Users fill a laboratory chiller through an opening of 167 x 140 mm in its stainless top, and need a loose cover for it that lifts off with one hand, lies flush and stays put by its own weight. From the centre of the opening, a ledge about 5 mm wide runs round inside its edge, 8 mm below the top surface, and drains into the filling funnel; a plastic grip with a body of 85 x 31 mm, whose barbs catch under 1 mm of sheet, snaps in 9 mm towards the front. Water, glycol and ethanol get spilt on it, and the yearly number is 2,500.

Flush means that the lid's top must stand exactly 8 mm above the ledge. I fold a skirt of that height down on all four sides, so the lid stands on its own edges and needs no feet or hinge. The skirts also stiffen the thin top.

It is 1 mm stainless steel, the thickness that the grip's barbs need, and it matches the surface round it and bears the spilt liquids. The metal weighs about 24,000 mm² x 1 mm x 0.0079 g/mm³ = 190 g, enough to lie still and easy to lift.

The outside is 164.6 x 137.6 mm, which leaves 1.2 mm all round to drop it in. Liquid that runs through this gap lands in the funnel, so the corners can stay open too. Each skirt stops 1.2 mm short of the next one's inner face, and nothing has to be welded.

The grip's hole is 85.3 x 31.3 mm. Laser cutting, chamfering and four bends shape the part. Left as cut, the feet and ends of the skirts would have sharp edges, which can cut the fingers of anyone who takes hold of the loose lid. So the blank's outer edges are chamfered by 0.3 mm on both faces before it is bent. The feet keep a flat 0.4 mm wide to stand on, and their height stays 8 mm. The edges of the grip's hole stay square, for the barbs to catch under.

CAD program (OpenSCAD, mm):

```openscad
// Lid.

$fn = 96;

SKIN = 1;
// chamfer round the blank, on both faces, cut before bending
DEBURR = 0.3;
// the opening; gap and height of the lid
LID_W = 167;
LID_L = 140;
LID_Y = 171;
LID_GAP = 1.2;
LID_H = 8;
GRIP_W = 93;
GRIP_L = 39;
GRIP_Y = 162;
GRIP_RIM = 4;

eps = 0.01;

x = LID_W / 2 - LID_GAP;
y = LID_L / 2 - LID_GAP;
inset = 2 * SKIN + 0.2;

// Area below y = 0 with rounded upper corners.
module rounded(width, height, r) {
    hull() {
        for (side = [-1, 1])
            translate([side * (width / 2 - r), -r])
                circle(r);
        translate([-width / 2, -height])
            square([width, height - r]);
    }
}

// The same area, sunk this deep under its top and sides.
module sunk(width, height, r, depth) {
    translate([0, -depth])
        rounded(width - 2 * depth, height - depth, r - depth);
}

// Bent sheet with a flange down each side, centred along its length; r is the inner bend radius.
// The flanges' feet and the sheet's ends are chamfered on both faces.
module folded(width, height, length, t, r) {
    foot = width / 2 - t + DEBURR; // half the room between the chamfered feet
    difference() {
        hull() {
            linear_extrude(length - 2 * DEBURR, center = true)
                rounded(width, height - DEBURR, r + t);
            linear_extrude(length, center = true)
                sunk(width, height, r + t, DEBURR);
        }
        linear_extrude(length + 2 * eps, center = true)
            sunk(width, height + eps, r + t, t);
        // inner chamfers of the feet
        linear_extrude(length + 2 * eps, center = true)
            polygon([[-foot - 1, -height - 1], [foot + 1, -height - 1], [foot - 1, 1 - height], [1 - foot, 1 - height]]);
        // inner chamfers of the ends
        for (end = [0, 1])
            mirror([0, 0, end])
                hull() {
                    translate([0, 0, length / 2 - DEBURR])
                        linear_extrude(eps)
                            sunk(width, height + eps, r + t, t);
                    translate([0, 0, length / 2])
                        linear_extrude(eps)
                            sunk(width, height + eps, r + t, t - DEBURR);
                }
    }
}

difference() {
    union() {
        rotate([90, 0, 0])
            folded(2 * x, LID_H, 2 * (y - inset), SKIN, SKIN);
        rotate([90, 0, 90])
            folded(2 * y, LID_H, 2 * (x - inset), SKIN, SKIN);
    }
    translate([0, GRIP_Y - LID_Y, -SKIN - eps])
        linear_extrude(SKIN + 2 * eps)
            offset(r = 3) offset(delta = -3)
                square([GRIP_W - 2 * GRIP_RIM + 0.3, GRIP_L - 2 * GRIP_RIM + 0.3], center = true);
}
```
